- Sits between a screw's head and the painted ear of rack equipment. It must not mark the paint, and must stay on the screw when that is backed out.
- Datum: the ear's face, on the screw's axis. The ear's opening is about 7 mm wide.
- Neighbouring screws may stand 12.7 mm away, each with the same washer.
- Screw head: 9.4 mm across, flat underneath but for a 0.2 mm rounded edge, which leaves a flat 9.0 mm across, 2.6 mm high at its side, of which at least 2 mm is to lie within the washer.
- Below the head: a 0.2 mm fillet, a plain neck 4.25 mm across and 2.9 mm long, then 10-32 UNF thread (4.826 × 0.794 mm).
- The screw arrives hardened and plated; the washer goes on last, over the thread, and must then turn freely.
- Clamp load: 2.6 kN.
- Indoors, with some damp. No electrical contact is needed.
- 2,000,000 a year, black.

Paint rules out a hard face, so this is black PA6, injection-moulded with 1° of draft on bore and lower wall. The outside is 12.6 mm, which leaves 0.1 mm for swelling in damp air.

The cup is 9.7 mm across at its floor, 0.15 mm clear of the head all round. The floor is 2.5 mm thick, so the 2.9 mm neck leaves 0.4 mm of end play.

Retention comes from three lips in the 5.4 mm bore. They reach in to a 4.3 mm circle: clear of the neck by only 0.025 mm a side, which needs a gauge, but 0.26 mm inside the thread's crests. Each is stepped by a third of the pitch and only 0.25 mm thick at its edge, so the washer spins up the thread like a nut. Pushing it on straight would ruin the lips.

The head bears with about 65 MPa. PA6 creeps under that, so some clamp will be lost with time.

The model, in FreeCAD:

```python
"""Cup washer."""

from math import radians, tan
import FreeCAD as App
import Part
from FreeCAD import Vector

PITCH = 0.794
WASHER_D = 12.6
WASHER_H = 4.8
WASHER_SIDE = 2.2
WASHER_EDGE = 0.25
RIM_D = 10.5
CUP_MOUTH = 10
CUP_D = 9.7
CUP_FLOOR = 2.5
BORE_D = 5.4
LIPS = 3
LIP_D = 2.4
LIP_TIPS = 4.3  # circle through the lips, inside the thread's crests
LIP_EDGE = 0.25  # thin, to run in the thread's groove
LIP_ROOT = 0.6  # the slope between edge and root follows the thread's flank
LIP_STEP = PITCH / LIPS  # each lip lies so much deeper in the bore than the last, on the thread's helix
DRAFT = 1

lean = tan(radians(DRAFT))
profile = Part.makePolygon([
    Vector(BORE_D / 2, 0, 0),
    Vector(WASHER_D / 2 - WASHER_EDGE, 0, 0),
    Vector(WASHER_D / 2, 0, WASHER_EDGE),
    Vector(WASHER_D / 2 - (WASHER_SIDE - WASHER_EDGE) * lean, 0, WASHER_SIDE),
    Vector(RIM_D / 2, 0, WASHER_H),
    Vector(CUP_MOUTH / 2, 0, WASHER_H),
    Vector(CUP_D / 2, 0, CUP_FLOOR),
    Vector(BORE_D / 2 + CUP_FLOOR * lean, 0, CUP_FLOOR),
    Vector(BORE_D / 2, 0, 0),
])
washer = Part.Face(profile).revolve(Vector(0, 0, 0), Vector(0, 0, 1), 360)

# lips that keep it on the screw's neck
lip = Part.makeCylinder(LIP_D / 2, LIP_EDGE).fuse(
    Part.makeCone(LIP_D / 2, LIP_D / 4, LIP_ROOT - LIP_EDGE, Vector(0, 0, LIP_EDGE))
)
for k in range(LIPS):
    washer = washer.fuse(
        lip.translated(Vector((LIP_TIPS + LIP_D) / 2, 0, k * LIP_STEP))
        .rotated(Vector(0, 0, 0), Vector(0, 0, 1), 360 * k / LIPS)
    )

result = washer.removeSplitter()
Part.show(result)
```
